- Closes the back and flanks of a robot middle finger's centre segment; a separate pad closes the front from y 3.3.
- Datum: the lower joint axis, z toward the fingertip, y toward the pad.
- Metal frame inside: 14 wide, back at y −7.2, joints 29 apart.
- Lower joint: bends 90° toward the pad. A rounded tongue of the segment below, 10 wide and 8.8 in radius, turns inside the frame and stands out behind it.
- Upper joint: the tip bends 75°. Its pin has a head 4.4 across on one flank.
- The skins of the segments below and above end 0.4 short of the joint axes.
- Neighbouring fingers are 19.5 and 20.5 away, centre to centre.
- It carries no grip load, only knocks; 500 a year.

Nothing but knocks reaches this piece, so a thin shell is enough. I print it in PA12 powder and dye it; 500 a year of one finger's own length doesn't justify a mould.

Inside it is 14.2 mm wide, leaving 0.1 mm a side for the adhesive on the frame's flanks. The hollow goes back to y −9.8, which leaves 1 mm behind the turning tongue and 0.4 mm at its edges. The skin lies up to 1.4 mm outside that at the flanks and up to 1.8 mm at the back, but it thins where its round corners pass the hollow's rear corners. PA12 powder wants some 0.8 mm there to take knocks. A fullness of 3.1, the last figure of every row in `MIDDLE_ROWS`, would leave about 0.9 mm at mid-length and only 0.5 mm at the upper end. So the back has 4: its squarer corners leave about 1.2 mm and 0.8 mm, and the width stays. They stand some 0.5 mm outside the rounder corners of the skins below and above, which only shows. Toward the pad the fullness is 4.3, the pad's own, so that the two meet flush. At 17 mm overall it leaves 2.5 mm to a neighbour of the same width.

Both ends stop 0.4 mm from the joint axes at the back, which makes a gap of 0.8 mm to the next skin. Toward the pad they are cut back farther, because that is where the segments close on each other. A 5.2 mm cut across the upper joint clears the pin's head. Flats bevel the back toward each end.

The part in CadQuery (millimetres):

```python
"""Long middle cover."""

import math
import cadquery as cq

MIDDLE = 26
MIDDLE_LONG = 29
PAD_FULLER = 0.3  # the pad side is squarer by this power: 4.3 in all, as the pad itself
MIDDLE_ROWS = [(0, 8.3, -11, 6.3, 4), (2.5, 8.5, -11.6, 6.5, 4), (13, 8.5, -11.4, 6.6, 4), (23.5, 8.3, -11.1, 6.4, 4), (MIDDLE, 8.2, -10.8, 6.3, 4)]  # the fullness, last, keeps 0.8 of wall at the room's rear corners
GAP = 0.4  # half the gap between two covers
ROOM = [(7.1, 3.4), (5.1, 5.3), (-5.1, 5.3), (-7.1, 3.4), (-7.1, -7.3), (-4.6, -9.8), (4.6, -9.8), (7.1, -7.3)]  # inside every finger cover, x, y
ABOVE_PIVOT = [(-14, GAP), (-3, GAP), (-1.6, 2.2), (0.4, 2.9), (2.2, 4.3), (6.6, 7.1), (9, 7.6), (9, -3), (-14, -3)]  # what a cover leaves free at its lower end, y, z
BELOW_PIVOT = [(-14, -GAP), (1, -GAP), (3.1, -2.4), (4.2, -7), (9, -7), (9, 3), (-14, 3)]  # and at its upper end
PAD_SEAM = 3.3  # a cover's back and its pad meet here
FACET, SHORT_FACET = (4.2, -10.6), (2.6, -10.6)  # the flats at the ends of a cover's back: their length, and y at the end
TONGUE_HALF = 5
TONGUE_R = 8.8


def eased(rows, count):
    """Rows at even steps, on curves that pass through the given ones and never overshoot them."""
    steps = [math.hypot(b[0] - a[0], max(abs(v - u) for u, v in zip(a[1:4], b[1:4]))) for a, b in zip(rows, rows[1:])]
    rates = [[(v - u) / h for u, v in zip(a, b)] for a, b, h in zip(rows, rows[1:], steps)]
    slopes = [rates[0], *([2 * p * q / (p + q) if p * q > 0 else 0 for p, q in zip(a, b)] for a, b in zip(rates, rates[1:])), rates[-1]]
    out = []
    for i in range(count):
        s, k = i * sum(steps) / (count - 1), 0
        while k < len(steps) - 1 and s > steps[k]:
            s, k = s - steps[k], k + 1
        t, h = s / steps[k], steps[k]
        out.append([(1 + 2 * t) * (1 - t) ** 2 * a + t * (1 - t) ** 2 * h * p + t * t * (3 - 2 * t) * b + t * t * (t - 1) * h * q for a, b, p, q in zip(rows[k], rows[k + 1], slopes[k], slopes[k + 1])])
    return out


def arc_points(a, b, n, quarters, count):
    """Evenly spaced points on so many quarters of a superellipse with the half axes a and b."""
    power = lambda v: math.copysign(abs(v) ** (2 / n), v) if abs(v) > 1e-9 else 0
    fine = [(a * power(math.cos(k * math.pi / 400)), b * power(math.sin(k * math.pi / 400))) for k in range(200 * quarters + 1)]
    run = [0]
    for p, q in zip(fine, fine[1:]):
        run.append(run[-1] + math.dist(p, q))
    points, i = [], 0
    for k in range(count + 1):
        s = run[-1] * k / count
        while i < len(run) - 2 and run[i + 1] <= s:
            i += 1
        t = (s - run[i]) / (run[i + 1] - run[i])
        points.append(tuple(p + (q - p) * t for p, q in zip(fine[i], fine[i + 1])))
    return points


def digit_body(rows, length):
    """A finger segment along z, stretched to a length."""
    rows, wires = [(r[0] + length - rows[-1][0] if k > 2 else r[0], *r[1:]) for k, r in enumerate(rows)], []
    for z, half, back, pad, n in eased(rows, 16):
        deep, middle = (pad - back) / 2, (pad + back) / 2
        rim = arc_points(deep, half, n + PAD_FULLER, 1, 6) + [(-u, v) for u, v in arc_points(deep, half, n, 1, 6)[-2::-1]]
        points = [cq.Vector(v, middle + u, z) for u, v in rim] + [cq.Vector(-v, middle + u, z) for u, v in rim[-2:0:-1]]
        edge = cq.Edge.makeSpline(points, periodic=True, parameters=list(range(len(points) + 1)))
        wires.append(cq.Wire.assembleEdges([edge]))
    return cq.Workplane(obj=cq.Solid.makeLoft(wires))


def across(points, z=0):
    """A cutter right across the cover, from its outline in y, z."""
    return cq.Workplane("YZ", origin=(0, 0, z)).polyline(points).close().extrude(10, both=True)


def facet(z, way, size):
    """A flat that bevels the back of a cover toward its end at z."""
    long, y = size
    return across([(y, z), (y - 1.1, z + way * long), (-14, z + way * long), (-14, z - way), (y, z - way)])


length = MIDDLE_LONG

tongue_room = cq.Workplane("XY").box(2 * TONGUE_HALF - 1, 9, TONGUE_R + 0.3, centered=(True, False, False))
pad_side = cq.Workplane("XY", origin=(0, PAD_SEAM - 0.05, -5)).box(20, 10, 55, centered=(True, False, False))
room = cq.Workplane("XY", origin=(0, 0, -5)).polyline(ROOM).close().extrude(55)

result = (
    digit_body(MIDDLE_ROWS, length)
    .cut(across(ABOVE_PIVOT))
    .cut(across(BELOW_PIVOT, length))
    .cut(cq.Workplane("YZ", origin=(0, 0, length)).circle(5.2 / 2).extrude(10, both=True))
    .cut(facet(GAP, 1, FACET))
    .cut(facet(length - GAP, -1, SHORT_FACET))
    .cut(tongue_room)
    .cut(pad_side)
    .cut(room)
)
```
